The touchscreen of a serving robot sits behind a cover glass, in a frame that leans back 35 degrees, so drinks run over it. This part lies between glass and frame.
- Datum: the screen's centre.
- Glass: 290 x 192 mm with bowed sides and corners of about R41, 2 mm thick. Its seat lies 3 mm below the frame's front edge; the glass should end flush.
- Screen body, bonded to the glass: 219 x 138 mm. Frame opening: 220 x 139 mm. The frame is white.
- Four microphones, behind waterproof membranes, listen through 2 mm holes in glass and frame, 35 mm apart, in a row 84 mm above the datum.
- The clear glass must show a dark border, with the frame's edge hidden.
- No water past the glass, or into the microphones' surroundings.
- Hard presses, 50 N. 1,500 a year.

One sheet can hold the glass, seal it and be its dark border: black closed-cell foam tape, adhesive on both sides. It is 1 mm thick, the space left between a 2 mm glass and a 3 mm seat, and soft enough to take up small errors in the frame.

The outline is the glass's own. The window is 219.6 x 138.6 mm: 0.3 mm clear of the screen body, and 0.2 mm inside a frame opening of 220 x 139 mm. That is too little to keep the frame's edge hidden: the play round the screen body alone lets the sheet lie 0.3 mm off and bare 0.1 mm of white, and half a millimetre bares 0.3 mm. The window can't shrink, as the screen body passes through it, so the frame's designer is asked for an opening of 221 x 140 mm. That gives 0.7 mm of cover, and leaves 0.2 mm when the sheet lies half a millimetre off. The microphone holes are 3 mm, so a sheet laid half a millimetre off still doesn't cover the 2 mm holes. But on a bare seat a ring of white frame, 0.5 mm wide, shows through the glass round each, so the frame's designer is also asked for a 5 mm spot of black paint round each hole in the seat. A sheet half a millimetre off bares no more than a 4 mm circle there. The dark border depends on both the larger opening and the paint, and the frame still lacks both: as it stands, white can show at the window and does show round the microphones. More than 10 mm of foam remains round each hole, which seals it on its own.

The border is 23 mm wide or more, over 22,000 mm² in all, so a 50 N press hardly loads it. A steel-rule die cuts it in one stroke.

CAD program (CadQuery, mm):

```python
"""Screen mask. Black closed-cell foam tape: it is the dark border, and seals the glass to the bezel all round and about each microphone."""

import math
import cadquery as cq

HEAD = (150, 900, (101, 46), (101, 46), 2500)
GLASS_IN = 4.8
MASK_T = 1
SCREEN_W, SCREEN_H = 219, 138
MIC_PITCH = 35
MIC_UP = 84


def outline(plan, inset=0):
    """A plan of bowed sides and round corners, moved in by inset."""
    half, side_r, front, rear, end_r = plan
    ends = []
    for way, (reach, r) in ((-1, front), (1, rear)):
        cy = reach - r
        for _ in range(12):
            cx = half - side_r + math.sqrt((side_r - r) ** 2 - cy**2)
            cy = reach - end_r + math.sqrt((end_r - r) ** 2 - cx**2)
        first, last = math.asin(cy / (side_r - r)), math.acos(cx / (end_r - r))
        ends.append([(cx + (r - inset) * math.cos(a), way * (cy + (r - inset) * math.sin(a))) for a in (first, (first + last) / 2, last)])
    right = [*ends[0][::-1], (half - inset, 0), *ends[1]]
    ring = [*right, (0, rear[0] - inset), *((-x, y) for x, y in right[::-1]), (0, inset - front[0]), right[0]]
    wire = cq.Workplane("XY").moveTo(*ring[0])
    for k in range(1, 16, 2):
        wire = wire.threePointArc(ring[k], ring[k + 1])
    return wire.close()


# to hide the frame's edge, the frame's opening must grow to 221 x 140
opening = cq.Workplane("XY").rect(SCREEN_W + 0.6, SCREEN_H + 0.6).extrude(MASK_T).edges("|Z").fillet(0.5)

# the frame's seat still needs black paint round its 2 mm holes
mics = cq.Workplane("XY").center(0, MIC_UP).rarray(MIC_PITCH, 1, 4, 1).circle(1.5).extrude(MASK_T)

mask = outline(HEAD, GLASS_IN).extrude(MASK_T).cut(opening).cut(mics)

result = mask
```
